- One of two flat strips that cross at right angles and form the fixed axle of a toy Ferris wheel.
- Datum: the axle's middle; "out" is toward the rear tower.
- Rear tower: inner face 27 mm out, 2.5 mm thick, with an upright slot 10.2 × 2.5 mm.
- Motor tower: inner face 27 mm the other way. Its slot takes a 9.4 mm wide head, and this strip must not fit it.
- Other strip: 10.2 mm wide, 2.5 mm thick, solid on the motor side and open on this side, meeting this one at the middle.
- Wheel: 11 mm bores; its rear face is 21.7 mm out, and it may float 0.4 mm toward this tower.
- A retaining disc 2.5 mm thick, slotted to its centre, slides on sideways against the tower's outer face.
- Load: 68 g of wheel and riders at 24 rpm, plus children's hands.
- Hand assembly; 10,000 a year.

Both the tower's slot and the other strip call for 2.5 mm, so this is laser-cut plywood like the sheet they fit.

At 10.2 mm wide, the crossed strips measure 10.5 mm over their corners. The wheel's 11 mm bores run on those with 0.5 mm of play. The load is only 0.7 N, so bare wood will do.

The motor side is a fork 27 mm long that straddles the other strip and butts on the far tower. Ribs near its root grip, and its tips are chamfered.

A shoulder 2.5 mm high starts 22.1 mm out. It stops the wheel after 0.4 mm of float, and its other end stops against the tower. Outside the tower a notch to the centre line takes the retaining disc.

The head stays 10.2 mm wide, too wide for the motor tower's slot, so the strip can't be fitted the wrong way round.

The part in CadQuery (millimetres):

```python
"""Rear axle, drawn flat from z = 0, with the axle's middle at x = 0 and half the sheet up; +x is out."""

import cadquery as cq

SHEET = 2.5  # basswood craft plywood; set to each batch's measured thickness
GRIP = 0.02
SLOT = SHEET - GRIP
RIB_H, RIB_W = 0.12, 0.6
RIB_AT = 2.2  # from the root of a halving slot
LEAD_IN = 0.4  # chamfer on the fork's tips
TOWER_X = 27  # inner faces
RIM_GAP = 36
AXLE_W = 10.2
END_FLOAT = 0.8
AXLE_SHOULDER = 2.5  # stops the wheel endwise
CASE_T = 18.8
BOX_DEEP = 19.2
BOX_X = TOWER_X + SHEET
WASHER_X = TOWER_X - (BOX_DEEP - CASE_T) / 2 - SHEET
GEAR_X = WASHER_X - SHEET
DISC_X = GEAR_X - SHEET
FRONT_RIM_X = DISC_X - SHEET
REAR_RIM_X = FRONT_RIM_X - RIM_GAP - SHEET


def halving(length):
    """An open slot from its root along +x, with a crush rib on each cheek."""
    side = SLOT / 2
    half = [(0, -side), (RIB_AT - RIB_W / 2, -side), (RIB_AT, RIB_H - side), (RIB_AT + RIB_W / 2, -side), (length, -side)]
    corners = half + [(x, -y) for x, y in reversed(half)]
    return cq.Workplane("XY").polyline(corners).close().extrude(SHEET)


def axle_strip(wheel_face, width):
    """Half of the cross axle. Its round head passes through one tower; its fork straddles the other half and butts on the other tower."""
    head, shoulder = BOX_X + SHEET, wheel_face + END_FLOAT / 2
    side = width / 2
    fork = halving(TOWER_X).rotate((0, 0, 0), (0, 0, 1), 180)
    notch = halving(width).rotate((0, 0, 0), (0, 0, 1), 90).translate((BOX_X + SHEET / 2, 0, 0))
    return (
        cq.Workplane("XY")
        .moveTo(-TOWER_X, -side)
        .lineTo(head, -side)
        .threePointArc((head + side, 0), (head, side))
        .lineTo(TOWER_X, side)
        .lineTo(TOWER_X, side + AXLE_SHOULDER)
        .lineTo(shoulder, side + AXLE_SHOULDER)
        .lineTo(shoulder, side)
        .lineTo(-TOWER_X, side)
        .close()
        .extrude(SHEET)
        .cut(fork)
        .faces("<X")
        .edges("|Z")
        .chamfer(LEAD_IN)
        .cut(notch)  # notch for the cap
    )


result = axle_strip(-REAR_RIM_X, AXLE_W)
```
